Removable racks on a small carrier hook in at their inner end and are held by one hand knob near the outer end. Design the catch for that inner end.

It is welded across the end of a folded bracket, 48 mm wide, of 4 mm steel. Datum: middle of the bracket's top face at this end. The rack's tongue lies on that face. It is 4 mm thick and 13 mm wide, passes 10 mm beyond the bracket's end, and sits 1.5 to 14.5 mm to the left or to the right of the middle, depending on the rack's side. The rack is set down 12 mm too far out and pushed in.

A person's 800 N on the overhang, 215 mm out, levers the tongue up with 1.7 kN. The body's skin lies at least 28 mm below the datum. Painted, muddy, used with gloves. Quantity: 360 a year.

A plate with a window holds the tongue down and lets it slide in endways. It is laser-cut from 6 mm S355 and stands across the bracket's end, so the tongue still shows 4 mm behind it.

The window is 33 mm wide and centred. It leaves 2 mm beside a tongue on either side of the middle, so one piece serves both hands. Its top lies 4.6 mm above the seat, which gives a 4 mm tongue 0.6 mm for paint and dirt without much rattle.

The bridge over the window is 11.4 mm high. With 1.7 kN at its middle it sees 1,700 × 33 / 4 / 130 = 108 MPa, well within S355.

Below the seat the plate goes down 24 mm, which gives long welds to the bracket's sides and stays clear of the skin. The upper corners are cut off at a slant.

The part in FreeCAD (millimetres):

```python
"""Toe keeper. Stands across a bracket's inner end; its window holds the rack's toe down against a load on the overhang.

Drawn lying flat: x runs across the bracket, y is up from its top face, and the face at z = 6 meets the bracket's end, so the datum is at (0, 0, 6).
"""

import FreeCAD as App
import Part
from FreeCAD import Vector

SKIN = 4
BRACKET_WIDE = 48
KNOB_IN = 23
TONGUE, TONGUE_IN, KEEPER, KEEPER_PLAY = (10, 13), 15, (6, 24, 16), 0.6  # the tongue's reach past the bracket and its width; its middle from the rack's side, as KNOB_IN is the bracket's middle; the keeper's thickness, and its reach below and above the seat; the play over the tongue


def plate(outline, thickness, rounded=0):
    points = [Vector(x, y, 0) for x, y in outline]
    face = Part.Face(Part.makePolygon(points + points[:1]))
    blank = face.extrude(Vector(0, 0, thickness))
    if rounded:
        corners = [e for e in blank.Edges if e.BoundBox.ZLength > thickness / 2]
        blank = blank.makeFillet(rounded, corners)
    return blank


def block(xs, ys, zs):
    return Part.makeBox(xs[1] - xs[0], ys[1] - ys[0], zs[1] - zs[0], Vector(xs[0], ys[0], zs[0]))


thick, below, above = KEEPER
half, window = BRACKET_WIDE / 2, KNOB_IN - TONGUE_IN + TONGUE[1] / 2 + 2
keeper = plate([(-half, -below), (half, -below), (half, SKIN), (window, above), (-window, above), (-half, SKIN)], thick, rounded=2)
keeper = keeper.cut(block((-window, window), (-2, SKIN + KEEPER_PLAY), (0, thick)))

result = keeper
Part.show(result)
```
